A robot cleaner's main switch and charging socket need a flat seat in its round side wall. Measure heights from the floor and widths from the plate's centre line, in mm.
- The wall's opening starts at height 28, where it is 31 wide, and widens to 34 at its open top.
- Behind it, upright grooves accept a plate up to 39.2 wide and 2.2 thick at their foot, at height 24. The upper shell meets the side wall at 60, just outside the plate; its underside is at 62.4 over the plate's outer corners and higher elsewhere.
- The rocker switch has a body of 8.2 x 13.2 and a rim of 10.5 x 15, and it snaps behind a 2 mm panel.
- The socket has an M8 thread, a 10 mm flange outside and a nut 13 across flats inside.
- Plugging in pushes on the plate every few days.
- Both parts are wired before the plate goes in. 50,000 a year.

Since the switch and socket arrive already wired, the plate has to slide down into the grooves as a unit, held by the upper shell and not by screws. That makes it a plain flat plate, moulded in ABS in a simple two-part tool.

It is 2 mm thick, as the switch's snaps require, and 39 mm wide. It runs from height 24 to 62, which leaves 0.4 mm under the upper shell. For this it stands 2 mm higher than the side wall. If it ended just below the wall's top, at 59.7, it could ride up by 2.7 mm when the cleaner is turned over or the plug is pulled upward. The plate overlaps the wall's opening by at least 2.5 mm on each side and 4 mm below, so the plate can't be pulled out through the wall. A push on the plug goes into the grooves.

Both openings are centred at height 43. The switch's, 8.5 x 13.7 mm, stands upright 8 mm to one side, and the socket's, 8.2 mm across, is 7 mm to the other. That leaves almost 5 mm between the rim and the flange, and room behind to turn the nut.

The model, in build123d:

```python
"""Switch plate. Lies flat with its outer face on z = 0; y is the height above the floor"""

from build123d import *

WALL = 2
PLATE_HALF = 19.5
PLATE_Z = (24, 62)  # from the grooves' foot to just under the upper shell, which holds it down
ROCKER_AT, ROCKER_CUT, JACK_AT = (-8, 43), (8.5, 13.7), (7, 43)


def plan(x0, x1, y0, y1, r=0, grow=0):
    with BuildSketch() as outline:
        with Locations(((x0 + x1) / 2, (y0 + y1) / 2)):
            if r:
                RectangleRounded(x1 - x0 + 2 * grow, y1 - y0 + 2 * grow, r + grow)
            else:
                Rectangle(x1 - x0 + 2 * grow, y1 - y0 + 2 * grow)
    return outline.sketch


with BuildPart() as plate:
    with BuildSketch():
        add(plan(-PLATE_HALF, PLATE_HALF, *PLATE_Z, 1))
        with Locations(ROCKER_AT):
            Rectangle(*ROCKER_CUT, mode=Mode.SUBTRACT)
        with Locations(JACK_AT):
            Circle(4.1, mode=Mode.SUBTRACT)  # M8 panel socket
    extrude(amount=-WALL)

result = plate.part
```
